- Holds an 8 inch monitor on the back of a patrol robot, for an officer standing behind it.
- Datum: centre of the cable opening in the tower's back; x across, y rearward from the outer face, z up.
- Tower back: 2 mm sheet with an 86 × 36 opening. Four M5 screws from inside at x = ±70, z = −12 and 14.
- Monitor: 210 × 144 × 24, 0.7 kg, four M4 on a 75 mm square. The centre of its back is at y = 88, z = 18, and it faces up, leaning 28° towards the officer.
- Its two plugs leave the back within 23 mm of the centre across, and within 6 mm up or down the slope.
- Housings on both sides leave 300 between them.
- Outdoors, in rain and sun.
- Ten a year.

The monitor needs a sloping plate, side cheeks, a curved back and screw bosses. Sintered PA12 gives all of them in one piece without a mould. It is painted, as bare PA12 turns brittle in the sun.

The hood is 228 wide, which leaves 5 mm free between each end of the monitor and its cheek, and stands 168 out from the tower. Cheeks and curved back are 4 thick. The mounting plate is also 4 thick, set at 28°, with a 56 × 40 window for the plugs.

The underside is open, so the four M4 screws can be driven from below and water falls out.

Rain gathers in the groove where the curved back meets the sheet, only 2 mm above the cable opening, and would creep in round the collar if the joint were left dry. So before the hood is screwed on, its flat back gets a 3 mm bead of neutral silicone along the upper edge, over the full 228, and down both sides; the lower edge stays open as a drain. A bead laid from outside would not get deep enough, as the groove is still only 0.6 wide 10 mm up. A hood that has been taken off gets a fresh bead.

Four 14 mm bosses take M5 inserts for the screws from inside the tower. A printed collar, 85 × 35 outside, lines the tower's opening and keeps the cables off the sheet's edge.

The part in OpenSCAD (millimetres):

```openscad
// Screen hood, drawn in the robot's coordinates: the brief's datum lies at (0, 238, 1058).

$fn = 96;

SKIN = 2;
TOWER_BACK = 238;
SCREEN_X = 114;  // half the hood's width
SCREEN_AT = [0, 326, 1076];  // the centre of the monitor's back
SCREEN_TILT = 28;  // and its slope
CLEAR_M4 = 4.5;

LINING = 5;  // a printed collar, so much wider than its port, keeps the cables off the sheet's edge
WALL = 4;
BEND = 80;  // outer radius between the back and the top
BEND_AT = [TOWER_BACK + BEND, 1078];

// Quarter arc from the back up to the top, as [y, z] points
function bend(r) = [for (i = [0:48]) BEND_AT + r * [cos(180 - i * 90 / 48), sin(180 - i * 90 / 48)]];

// Extrudes a [y, z] profile to both sides of the middle
module across(half) {
    rotate([90, 0, 90]) linear_extrude(2 * half, center = true) children();
}

module rod(d, zs) {
    translate([0, 0, zs[0]]) cylinder(d = d, h = zs[1] - zs[0]);
}

// Rounded rectangle, or a slot where r is half the width, extruded between two heights
module pad(length, width, r, zs) {
    translate([0, 0, zs[0]]) linear_extrude(zs[1] - zs[0]) hull()
        for (x = [-1, 1], y = [-1, 1])
            translate([x * (length / 2 - r), y * (width / 2 - r)]) circle(r);
}

module on_screen() {
    translate(SCREEN_AT) rotate([-SCREEN_TILT, 0, 0]) children();
}

// Places on the tower's back, with z pointing to the front
module on_console(x, z) {
    translate([x, TOWER_BACK - SKIN, z]) rotate([90, 0, 0]) children();
}

module console_screws() {
    for (x = [-70, 70], z = [1046, 1072]) on_console(x, z) children();
}

module console_port(grow, zs) {
    on_console(0, 1058) pad(80 + grow, 30 + grow, (30 + grow) / 2, zs);
}

module cheek() {
    hull() {
        offset(r = 14) offset(delta = -14)
            polygon([[318, 1158], [388, 1158], [406, 1122], [406, 1034], [318, 1034]]);
        polygon(concat([[318, 1034], [TOWER_BACK, 1034]], bend(BEND)));
    }
}

module cavity() {
    polygon(concat([[318, 1170], [420, 1170], [420, 1030], [TOWER_BACK + WALL, 1030]], bend(BEND - WALL)));
}

// its flat back is sealed to the tower with silicone along the top and both sides; the foot stays open as a drain
module hood() {
    difference() {
        union() {
            difference() {
                across(SCREEN_X) cheek();
                across(SCREEN_X - WALL) cavity();
            }
            on_screen() translate([-(SCREEN_X - 2), -74, -4]) cube([2 * (SCREEN_X - 2), 150, 4]);
            console_screws() rod(14, [-14, -SKIN]);
            console_port(LINING, [-SKIN - 1, 1]);
        }
        on_screen() {
            pad(56, 40, 6, [-5, 1]);
            for (x = [-37.5, 37.5], y = [-37.5, 37.5])  // VESA 75
                translate([x, y, 0]) rod(CLEAR_M4, [-4.5, 1]);
        }
        console_screws() rod(6, [-SKIN - 13, -SKIN + 0.5]);
        console_port(0, [-8, 2]);
    }
}

hood();
```
